A hand-held air drill makes two rivet holes in one stroke, and each cutter has its own spindle. Distances run back from the cutter's shoulder.

- Cutter: No. 8-32 UNC male thread, 6.5 mm long, behind a 4.76 mm shank.
- Needle bearings without inner rings, for a 6 mm shaft, at 7 to 15 mm and 69 to 77 mm. A 6 mm lip seal at 2 to 4 mm.
- Gear: 5 mm bore, from 78.1 to 86 mm, with a keyway for a 2 x 2 x 6 mm parallel key.
- Needle thrust bearing, 5 mm bore, from 86 to 90 mm. The hole behind it ends at 91.5 mm.
- The spindle goes in from behind, through both bearings.
- 6,160 rpm, 1.05 N m at stall, and 445 N of thrust, which passes through the gear into the thrust bearing.
- Cutters are changed with hand tools. A spanner can reach the spindle between 51 and 69 mm.
- 2,000 a year.

The needles and the seal's lip run on the spindle itself, so it needs hard tracks, and a tough thread in the nose. I turn it from 16MnCr5 and case harden the 6 mm diameter from 1.5 mm back, under the seal and both bearings. The case is 0.3 mm deep after grinding, because the wall over the thread is only 0.9 mm. The thread is stopped off and stays soft. Then I grind the diameters.

It is 6 mm from the nose's lead-in to the gear, so it slides in through both bearings. There it steps down to 5.01 mm, a light press in the gear. The step carries the thrust: 445 N on about 7.6 mm² is 59 MPa. The 4.96 mm tail centres the thrust bearing and ends 1 mm short of the hole's floor.

A sharp 6 mm edge on the nose could cut the seal's lip as the spindle comes through from behind. So the nose has a lead-in chamfer from 6 down to 5.2 mm at 20° to the axis, polished after grinding. It is 1.1 mm long, so it ends short of the seal, and the 4.76 mm shank keeps its whole seat. The soft wall over the thread thins to 0.5 mm at the mouth.

The key seat is the weakest place in torsion. It is 1.2 mm deep and leaves 3.8 mm. Counted as a plain 3.8 mm bar, 16 × 1,050 / (π × 3.8³) gives 97 MPa.

The nose is threaded 8 mm deep, so the 6.5 mm cutter thread never bottoms and the shoulders meet. Two flats, 5 mm across, lie in the open stretch for a spanner. Their ends run out in 3 mm arcs.

The part in OpenSCAD (millimetres):

```openscad
// Spindle.

$fn = 96;

PLAY = 0.04;
SPINDLE_GEAR_W = 7.9;
SPINDLE_GEAR_BORE = 5;
KEY_W = 2;
KEY_L = 6;
KEY_IN_SHAFT = 1.2;
// steps [diameter, length]
SPINDLE = [[6, 78.1], [SPINDLE_GEAR_BORE + 0.01, SPINDLE_GEAR_W], [5 - PLAY, 4.5]];  // the gear backs the thrust washer
CUTTER_THREAD = 4.17;  // No. 8-32 UNC
CUTTER_PITCH = 0.794;
SPINDLE_TAP = 8;
SPINDLE_KEY = 82;
SPINDLE_FLATS = 5;
FLATS_AT = 60;
FLATS_L = 10;
NOSE_D = 5.2;  // passes inside the seal's lip
LEAD_IN = 1.1;  // 20 degrees to the axis
eps = 0.01;

// A turned piece from steps [diameter, length], upwards from z = 0.
module turned(steps) {
    z = [for (i = 0, at = 0; i < len(steps); at = at + steps[i][1], i = i + 1) at];
    rotate_extrude()
        polygon([
            [0, 0],
            for (i = [0 : len(steps) - 1], end = [0, 1])
                [steps[i][0] / 2, z[i] + end * steps[i][1]],
            [0, z[len(steps) - 1] + steps[len(steps) - 1][1]]
        ]);
}

// The cut for a lead-in cone at z = 0, which runs on past both ends of the cone.
module lead_in(from, to, length) {
    rise = (to - from) / 2;
    rotate_extrude()
        polygon([
            [from / 2 - rise, -length],
            [to / 2 + rise, -length],
            [to / 2 + rise, 2 * length]
        ]);
}

// A blind tapped hole, with the core hole that runs on under it.
module tapped(d, pitch, depth) {
    core = round(10 * (d - pitch)) / 10;
    run_on = round(10 * 2.5 * pitch) / 10;
    translate([0, 0, -eps])
        turned([[d, depth + eps], [core, run_on]]);
}

// A slot that stands along z, extruded along x.
module upright_slot(length, width, thickness, center = false) {
    rotate([90, 0, 90])
        linear_extrude(thickness, center = center)
            hull()
                for (side = [-1, 1])
                    translate([0, side * (length - width) / 2])
                        circle(d = width);
}

// The seat for a key, on the x side of a shaft.
module keyed_in(shaft, middle) {
    translate([shaft / 2 - KEY_IN_SHAFT, 0, middle])
        upright_slot(KEY_L, KEY_W, KEY_W);
}

difference() {
    turned(SPINDLE);
    lead_in(NOSE_D, SPINDLE[0][0], LEAD_IN);
    tapped(CUTTER_THREAD, CUTTER_PITCH, SPINDLE_TAP);
    keyed_in(SPINDLE_GEAR_BORE, SPINDLE_KEY);
    for (side = [-1, 1])
        translate([0, side * (SPINDLE_FLATS / 2 + 3), FLATS_AT])
            upright_slot(FLATS_L + 3, 6, 6, center = true);
}
```
